Inside a robot's base, a 3.5 kg servo motor hangs with its shaft up between two ledges 92 mm apart. We need the piece that carries it on those ledges and lets a fitter tension its belt. Take the motor's axis as datum, with x toward the driven wheel. The motor has an 80 mm square flange, a 70 mm pilot and four 5.5 mm holes on a 90 mm circle at 45°. The ledges have M5 threads at x ±20, y ±55, level with the flange's face. The belt's middle runs 16 mm above that face and its lower edge 8.5 mm above; it pulls with up to 330 N along x, tension included. The centre distance must adjust by 3 mm in all. It's dry in there, and we build 800 a year.

The piece is flat, so I laser cut it from 5 mm S235, tap it in a jig and zinc plate it. At 5 mm it stays 3.5 mm below the belt.

A 70.3 mm hole centres the motor on its pilot. Four M5 threads in the plate take the motor's screws from below, so no nuts are needed under the belt.

Four slots, 5.5 wide with 3 mm of travel along x, lie over the ledge threads. The fitter slides the plate back and tightens it. The belt's pull tilts the plate with 330 N × 16 mm = 5.3 N m. The screw rows are 40 mm apart along x, so each pair sees 132 N.

The outline is 82 by 126 mm with 6 mm corners. That leaves 5.8 mm of steel beside the pilot hole at its narrowest and 5.2 mm outside the slots.

The model, in CadQuery:

```python
"""J1 motor plate."""

import cadquery as cq

CLEARANCE = {3: 3.4, 4: 4.5, 5: 5.5, 6: 6.6, 12: 13.5}
SLOT_TRAVEL, PLATE_CORNER = 3, 6

length, width, thickness = 70 + 2 * PLATE_CORNER, 114 + 2 * PLATE_CORNER, 5
pilot, pcd, screw, holes = 70, 90, 5, 4

plate = (
    cq.Workplane("XY")
    .box(length, width, thickness, centered=(True, True, False))
    .edges("|Z")
    .fillet(PLATE_CORNER)
)

plate = plate.faces(">Z").workplane(origin=(0, 0, thickness)).hole(pilot + 0.3)

# motor screws
plate = (
    plate.faces(">Z")
    .workplane(origin=(0, 0, thickness))
    .polarArray(pcd / 2, 45, 360, holes)
    .hole(screw)
)

slots = (
    cq.Workplane("XY")
    .rarray(40, 110, 2, 2)
    .slot2D(SLOT_TRAVEL + CLEARANCE[screw], CLEARANCE[screw])
    .extrude(thickness)
)

result = plate.cut(slots)
```
